- Filters room air, class G3, at 450 m³/h on its way into a switch cabinet. Users replace it by hand.
- It lies in a tray on a grid with 7.9 mm slots. The grid fills an opening 260 mm square, with corners of 55 mm radius; the tray's floor round it is solid. Measured from the tray's centre, the tray is 285.8 mm square, narrowing to 278.6 mm wide beyond 105 mm up or down.
- The cover's arms reach in beside it, inner faces 268 mm apart, at heights of 117 to 127 mm above centre and 117 to 139 mm below.
- The cover's rim, about 2 mm wide, stops 10.2 mm above the grid and must press on the mat all round. It is 280 mm high, and 279 mm wide at mid-height, bowing in to 253 mm at top and bottom.
- Our press cuts up to 12 mm.
- 20,000 a year for new units.

Polyester fleece, cut flat on a steel-rule die, is cheap to replace and needs no frame, since the tray and the rim hold it.

At 12 mm it is as thick as the press allows. The rim presses it to 10.2 mm, a squeeze of 15 %, which closes the way round its edge.

The outline starts from a 285 mm square, 0.4 mm clear of the tray at top and bottom. From 50 mm above and below centre the sides slope in, to 258 mm at the ends. That passes the arms with more than 1 mm to spare and still leaves about 2 mm of fleece outside the rim. The outline is symmetrical, so it fits either way up.

Its area is 0.079 m², but only the 0.065 m² over the grid's opening lets air straight through. There 0.125 m³/s crosses it at about 1.9 m/s.

The model, in FreeCAD:

```python
"""Filter mat. It fills the tray; its corners are cut back for the tray's narrower ends and the cover's arms"""

import FreeCAD as App
import Part
from FreeCAD import Vector

MAT, MAT_END, MAT_SIDE = 285, 258, 100
MAT_T = 12

outline = Part.makePolygon([
    Vector(MAT / 2, -MAT_SIDE / 2, 0),
    Vector(MAT / 2, MAT_SIDE / 2, 0),
    Vector(MAT_END / 2, MAT / 2, 0),
    Vector(-MAT_END / 2, MAT / 2, 0),
    Vector(-MAT / 2, MAT_SIDE / 2, 0),
    Vector(-MAT / 2, -MAT_SIDE / 2, 0),
    Vector(-MAT_END / 2, -MAT / 2, 0),
    Vector(MAT_END / 2, -MAT / 2, 0),
    Vector(MAT / 2, -MAT_SIDE / 2, 0),
])
mat = Part.Face(outline).extrude(Vector(0, 0, MAT_T))

result = mat
Part.show(result)
```
